Liquid spilt in a centrifuge bowl must not run into the motor below, yet the cooling air that rises past the motor has to get into the bowl. This cover does both. Heights are from the motor's top face, 80 mm in diameter.

- Fixing: three M3 threads in that face, on a 50 mm circle, 120° apart.
- A 12 mm shaft stands in the middle, with a fixed cross pin 18 mm long that the cover must pass over.
- The spinning rotor's hub, 24 mm across, ends at height 8.
- The bowl's central opening has an upstand, 92 mm outside, whose top is at height −5. Motor and cover sway a little against it on rubber mounts.
- Wiped with 70% ethanol.
- 2,000 a year.

This is an umbrella, moulded in PP, which stands ethanol. A 2 mm disc lies on the motor and carries a skirt of 102 mm inner diameter down to height −6. That is 1 mm below the top of the bowl's upstand, so drips fall outside it. Air passes through a 5 mm gap over the upstand and another of about 5 mm around it, which also leaves room for the motor's sway.

In the middle a collar rises to height 6, so a puddle on the disc does not reach the shaft. It ends 2 mm under the hub. Its bore is about 19.3 mm, just enough to drop over the 18 mm cross pin.

Skirt and collar taper slightly, so that the part leaves a plain two-part mould without slides. Three 3.4 mm holes take the screws.

The model, in FreeCAD:

```python
"""Motor cover."""

import math

import FreeCAD as App
import Part
from FreeCAD import Vector

BOWL_EYE = 44
CAP_SCREWS = [(25 * math.cos(math.radians(a)), 25 * math.sin(math.radians(a))) for a in (90, 210, 330)]


def turned(*outline):
    """A solid of revolution about Z from corners (r, z), or (r, z, fillet)."""
    return rounded(*outline).revolve(Vector(0, 0, 0), Vector(0, 0, 1), 360)


def rounded(*corners):
    """A polygon face in the XZ plane from corners (x, z), or (x, z, fillet)."""
    points = [Vector(c[0], 0, c[1]) for c in corners]
    bends = []
    for i, c in enumerate(corners):
        p = points[i]
        if len(c) == 2:
            bends.append([p])
            continue
        r = c[2]
        back = (points[i - 1] - p).normalize()
        ahead = (points[(i + 1) % len(points)] - p).normalize()
        inward = (back + ahead).normalize()
        half = back.getAngle(ahead) / 2
        setback = r / math.tan(half)
        middle = p + inward * (r / math.sin(half) - r)
        bends.append([p + back * setback, middle, p + ahead * setback])

    edges = []
    for i, bend in enumerate(bends):
        edges.append(Part.LineSegment(bends[i - 1][-1], bend[0]).toShape())
        if len(bend) == 3:
            edges.append(Part.Arc(*bend).toShape())
    return Part.Face(Part.Wire(edges))


r = BOWL_EYE + 7
cover = turned((9.7, 0), (r - 0.3, 0, 1.5), (r, -6), (r + 2, -6), (r + 1.6, 2, 3.5), (11.7, 2, 1), (11.5, 6), (9.6, 6))
holes = [Part.makeCylinder(1.7, 4, Vector(x, y, -1)) for x, y in CAP_SCREWS]
cover = cover.cut(holes)

result = cover
Part.show(result)
```
